A clear pressure tube, 110 mm outside, lies in an open cradle, and this part holds it down from above. All heights are from the tube's axis.
- Seats on two rails, level at 16 mm, that run from 58 to 66 mm either side of the axis.
- M4 screws go down at ±62 into nuts centred 6 mm below the rails' top.
- A ribbed rubber strip, 2.5 mm high when free and 12 wide, lies between part and tube. It must still press when the tube shrinks 0.25 mm at depth.
- With the float off and the screws slackened by three turns, the tube must slide freely.
- A foam float leaves a radius of 62 mm and 15.4 mm along the tube; over the rails, a height of 26.5 mm for part and screw heads.
- Holds 15 N when the vehicle is turned over, in sea water. 1,000 a year.

Fifteen newtons is little, but the hoop must keep its shape so that the rubber stays pressed. I rout it from PVC sheet, which is stiffer than polyethylene and does not rust.

The bore has a radius of 57 mm, which leaves 2 mm for a strip 2.5 mm high. The ribs are squeezed by 0.5 mm, so half of that remains when the tube shrinks. Three turns of an M4 screw lift the hoop by 2.1 mm and free the tube.

Outside I stop at radius 61, 1 mm short of the float, so the wall is 4 mm. The 15 mm width covers the strip. The ears are 7 mm thick and seat flat on the rails, which sets the squeeze whatever the fitter's torque. Their tops lie at 23 mm, leaving 3.5 for washer and head. A 2.2 mm radius eases the corner between hoop and ear.

The model, in build123d:

```python
"""Hull clamp. Goes on from above once the tube is in, and presses it into the cradle through its lining.

The origin is on the tube's axis, with y up and z along the tube; HULL_Z and RAIL_Z are heights from under the vehicle's skids."""

from math import hypot
from build123d import *

CLEAR = {2: 2.4, 2.5: 2.7, 3: 3.4, 4: 4.5, 6: 6.6}
HULL_Z = 94
TUBE_D = 110
PLATE_T, PLATE_X = 8, 58
PLATE_OUT = PLATE_X + PLATE_T
PLATE_MID = PLATE_X + PLATE_T / 2
RAIL_Z = (79, 110)
CLAMP_W = 15
CLAMP_OUT_R = 61
CLAMP_EAR_T = 7
CLAMP_ROOT = 2.2
CLAMP_LINING = 2
BASE = (Align.CENTER, Align.CENTER, Align.MIN)


def rod(d, start, end, mode=Mode.ADD):
    start, end = Vector(start), Vector(end)
    with Locations(Plane(start, z_dir=end - start)):
        Cylinder(d / 2, (end - start).length, align=BASE, mode=mode)


def hole(d, start, end):
    rod(d, start, end, Mode.SUBTRACT)


def about(size, centre=0):
    return centre - size / 2, centre + size / 2


def hull_clamp_sketch():
    with BuildSketch() as sketch:
        Circle(CLAMP_OUT_R)
        with Locations((0, RAIL_Z[1] - HULL_Z)):
            Rectangle(2 * PLATE_OUT, CLAMP_OUT_R, align=(Align.CENTER, Align.MIN), mode=Mode.INTERSECT)
            Rectangle(2 * PLATE_OUT, CLAMP_EAR_T, align=(Align.CENTER, Align.MIN))
        fillet([v for v in sketch.vertices() if abs(hypot(v.X, v.Y) - CLAMP_OUT_R) < 0.01], CLAMP_ROOT)
        Circle(TUBE_D / 2 + CLAMP_LINING, mode=Mode.SUBTRACT)
    return sketch.sketch


with BuildPart() as clamp:
    extrude(hull_clamp_sketch(), CLAMP_W / 2, both=True)
    for x in about(2 * PLATE_MID):
        hole(CLEAR[4], (x, 0, 0), (x, CLAMP_OUT_R, 0))

result = clamp.part
```
